- Keeps the gear grease in a robot's wrist, between its cast body and its head.
- Datum: the tool axis; y toward the forearm, z across.
- Outline of both faces: radius 61, drawn out to a flat at y = 76, 52 wide.
- The body's spigot, 108 across, passes through. A pinion's room, 21 across, opens at (59.5, 0).
- Nine M3 screws: seven on radius 57.4 at 50, 93, 136, 180, 224, 267 and 310 degrees from y, and two at (59.5, ±24).
- A bearing sleeve, 28 across, at (59.5, 0.5) pushes against this joint through a steel shim, 20 inside and 28 outside. Its position sets a gear mesh with 0.02 mm of play.
- The joint is 0.5 mm thick.
- It is opened only for overhaul. 400 a year.

The joint does two jobs: it holds grease, and it backs the sleeve that sets a gear mesh. Rubber would give under the sleeve and let the mesh wander. Oil-proof gasket paper, 0.5 mm thick, hardly yields once it is clamped, and any difference in thickness is taken up by the shim.

The inner opening is 108.2 mm across, so the paper slips over the spigot with 0.1 mm to spare. It joins a round opening of 21 mm for the pinion. Outside both openings, paper remains under about three fifths of the sleeve's shim.

The ring is 6.9 mm wide. With 3.4 mm holes on radius 57.4, 1.6 mm is left inside each screw and 1.9 mm outside. That is narrow, so the holes must be placed well, which a steel-rule die does in one stroke for outline and holes.

The part in CadQuery (millimetres):

```python
"""Wrist gasket, flat on z = 0. Its x is the brief's y, and its y is the brief's z."""

import math
import cadquery as cq

PAPER = 0.5
HEAD_DRUM_R = 61
HEAD_FLAT_Y = 76
HEAD_BORE = 108
GEAR_MODULE = 1
GEAR_TEETH = 104
PINION_TEETH = 15
SIDE_SHAFT_Y = GEAR_MODULE * (GEAR_TEETH + PINION_TEETH) / 2


def polar(r, angle, centre=(0, 0)):
    return (centre[0] + r * math.cos(math.radians(angle)), centre[1] + r * math.sin(math.radians(angle)))


CLEARANCE = {3: 3.4, 4: 4.5, 5: 5.5, 6: 6.6, 8: 9, 10: 11, 12: 13.5}

SIDE_SHAFT = (SIDE_SHAFT_Y, 0)
RIDGE_SCREWS = [(SIDE_SHAFT_Y, z) for z in (-24, 24)]
HEAD_SCREWS = [*[polar(HEAD_DRUM_R - 3.6, angle) for angle in (50, 93, 136, 180, 224, 267, 310)], *RIDGE_SCREWS]


def head_plate(thickness):
    """The drum of the wrist, drawn out to a flat over the side shaft."""
    r, corner = HEAD_DRUM_R, (HEAD_FLAT_Y, 26)
    angle = math.degrees(math.atan2(corner[1], corner[0]) + math.acos(r / math.hypot(*corner)))
    over, under = polar(r, angle), polar(r, -angle)
    return (
        cq.Workplane("XY")
        .moveTo(*over)
        .threePointArc((-r, 0), under)
        .lineTo(corner[0], -corner[1])
        .lineTo(*corner)
        .close()
        .extrude(thickness)
        .edges("|Z")
        .edges(">X")
        .fillet(7)
    )


def wrist_room(thickness):
    bore = cq.Workplane("XY").circle(HEAD_BORE / 2 + 0.1).extrude(thickness)
    return bore.union(cq.Workplane("XY").center(*SIDE_SHAFT).circle(10.5).extrude(thickness))


screw_holes = cq.Workplane("XY").pushPoints(HEAD_SCREWS).circle(CLEARANCE[3] / 2).extrude(PAPER)

result = head_plate(PAPER).cut(wrist_room(PAPER)).cut(screw_holes)  # oil-proof gasket paper
```
